- One sheet of the 50 mm stator stack in a six-pole servo motor; 100,000 sheets a year.
- Housing: 64 mm bore, aluminium, and the stack must stay tight in it.
- A 2 mm pin through the housing at the top reaches to 30.8 mm from the axis and takes 4.87 N m.
- Rotor: 34 mm over its band; 0.5 mm running gap wanted.
- Winding: nine coils, each spanning one pole, one coil side per slot. A side has 78 turns of 0.45 mm wire and needs 19 mm² plus a 0.25 mm lining. Coils are drawn in through the slot mouths.
- Flux 0.6 mWb a pole, up to 200 Hz at 4,000 rpm.
- The sheets must be joined into a stack before winding.

At 100,000 a year a progressive die pays, and it punches every feature in register. M400-50A at 0.5 mm suits 200 Hz.

Nine coils have 18 sides, hence 18 slots. The 35 mm bore gives the 0.5 mm gap. Teeth are 3.2 mm wide with parallel sides. The pole's mean 0.65 T at the bore, gathered from a 6.1 mm pitch, averages about 1.25 T in them; a tooth at the pole's middle carries up to about half as much again. Behind the round slot bottoms 4.9 mm of ring remains: 0.3 mWb / 245 mm² = 1.2 T.

Each slot leaves about 28 mm² inside its insulation, enough for the wires. The mouth is 1.8 mm, so the wires pass in a thin stream while the tooth tips hold the insulation in.

The outside is 64.1 mm for a shrink fit. A 2 mm keyway takes the pin, and three notches take weld beads below the outer surface. All four lie behind teeth, where they do not narrow the ring over a slot.

The model, in CadQuery:

```python
"""Lamination."""

import math
import cadquery as cq

SHRINK_FIT = 0.1  # in a JS7 bore; it slackens as the housing warms, so a pin keeps the stack from turning
STATOR_D = 64
DOWEL_D = 2
SLOTS = 18
SLOT_PITCH = 360 / SLOTS
LAMINATION_T = 0.5
STATOR_BORE, TOOTH_W, SLOT_MOUTH = 35, 3.2, 1.8
SLOT_TOP, SLOT_R, PUNCH_R = 18.5, 2.65, 0.25  # the top from the axis; the bottom is round
SLOT_CENTRE = (SLOT_R + TOOTH_W / 2) / math.sin(math.radians(SLOT_PITCH / 2))
WELD_NOTCHES, WELD_NOTCH_D, WELD_ANGLE = 3, 2.4, 30
STACK_KEYWAY_R = 30.8  # its floor, from the axis; it lies at the top, behind a tooth, and is as wide as the stator pin


def polar(radius, angle, z=0):
    return radius * math.cos(math.radians(angle)), radius * math.sin(math.radians(angle)), z


def slot_half_width(x, inset=0):
    """Half the slot at x from the axis, between teeth with parallel sides."""
    half = math.radians(SLOT_PITCH / 2)
    return x * math.tan(half) - (TOOTH_W / 2 + inset) / math.cos(half)


def slot_room(top, inset=0, corner=0):
    """The slot on +x, from top outward, less a lining of that thickness."""
    meet = SLOT_CENTRE + polar(SLOT_R - inset, 90 + SLOT_PITCH / 2)[0]
    corners = [(x, side * slot_half_width(x, inset)) for x, side in ((meet, 1), (top, 1), (top, -1), (meet, -1))]
    room = (
        cq.Workplane("XY")
        .moveTo(*corners[0])
        .lineTo(*corners[1])
        .lineTo(*corners[2])
        .lineTo(*corners[3])
        .threePointArc((SLOT_CENTRE + SLOT_R - inset, 0), corners[0])
        .close()
        .extrude(LAMINATION_T)
    )
    if corner:
        room = room.edges("|Z").edges("<X").fillet(corner)
    return room


slot = slot_room(SLOT_TOP, corner=PUNCH_R).union(
    cq.Workplane("XY")
    .center(SLOT_TOP, 0)
    .rect(2 * SLOT_MOUTH, SLOT_MOUTH)
    .extrude(LAMINATION_T)
)
weld_notches = (
    cq.Workplane("XY")
    .pushPoints([polar(STATOR_D / 2, WELD_ANGLE + i * 360 / WELD_NOTCHES) for i in range(WELD_NOTCHES)])
    .circle(WELD_NOTCH_D / 2)
    .extrude(LAMINATION_T)
)
keyway = (
    cq.Workplane("XY")
    .center(0, STACK_KEYWAY_R + DOWEL_D / 2)
    .rect(DOWEL_D, DOWEL_D)
    .extrude(LAMINATION_T)
    .edges("|Z")
    .fillet(PUNCH_R)
)

lamination = (
    cq.Workplane("XY")
    .circle((STATOR_D + SHRINK_FIT) / 2)
    .circle(STATOR_BORE / 2)
    .extrude(LAMINATION_T)
)
for i in range(SLOTS):
    lamination = lamination.cut(slot.rotate((0, 0, 0), (0, 0, 1), i * SLOT_PITCH))
lamination = lamination.cut(weld_notches)  # the stack is welded along these
lamination = lamination.cut(keyway)

result = lamination
```
